If a robot's shoulder axis overruns, something on the swinging arm must strike a buffer on the fixed tower. This part is that striker.

- It is carried by the arm in a ductile-iron boss, 92 mm across, with room for a seat 100 mm deep that is closed at its inner end. The iron yields at 320 MPa. Distances are from the boss's mouth.
- The buffer has a hardened steel face 50 mm across, its middle 52 mm out from the mouth. It may be struck from either side, at opposite ends of the arm's travel.
- Force: 125 kN, square to the boss's axis.
- The buffer is renewed after a crash; striker and boss must remain fit for use.
- It must not work loose in years of starts and stops.
- Needed: 300 a year.

Blows come from two sides, so a plain round pin is right: it needs no orientation. It is turned from 42CrMo4, hardened and tempered to about 38 HRC, tough rather than brittle, and ground.

At the boss's mouth, 125 kN × 52 mm on a 60 mm section gives 307 MPa, well within this steel. The iron is the weaker partner. With the pin seated 100 mm deep, the pressure at the mouth is about 150 MPa, under half the iron's yield, and 16 mm of wall remain round it.

The diameter is ground to 60.06 mm for a press fit in a 60 H7 bore, so no screw can loosen. A 1 mm chamfer at both ends leads it in. Its length of 184 mm lets it stand out 84, which is 7 beyond the buffer's far edge, so the whole face is struck.

An 8 mm hole, drilled right through along the pin's axis, vents the seat. Without it, the air shut in below the pin, squeezed to about 1/150 of its volume, could push back with some 42 kN, and at the loosest fit the seat grips with only about 37 kN, so the pin could creep out. On the axis the bending stress is nil, and the pin still needs no orientation.

The part in CadQuery (millimetres):

```python
"""Stop pin, along z from its free end at z = 0; the boss's mouth comes at z = 84."""

import cadquery as cq

LEAD_IN = 1
TOWER_Y = (-60, 40)
STOP_PIN_D = 60
STOP_FACE = 60
STOP_DEPTH = 100
STOP_VENT_D = 8  # lets out the air below the pin, as its seat is blind
STOP_LUG_Y = (-24, TOWER_Y[1])

STOP_PIN_L = STOP_FACE + STOP_DEPTH - STOP_LUG_Y[0]

result = (
    cq.Workplane("XY")
    .circle((STOP_PIN_D + 0.06) / 2)  # s6, pressed down to the floor of a seat bored H7
    .circle(STOP_VENT_D / 2)
    .extrude(STOP_PIN_L)
    .faces("<Z or >Z")
    .edges()
    .chamfer(LEAD_IN)
)
```
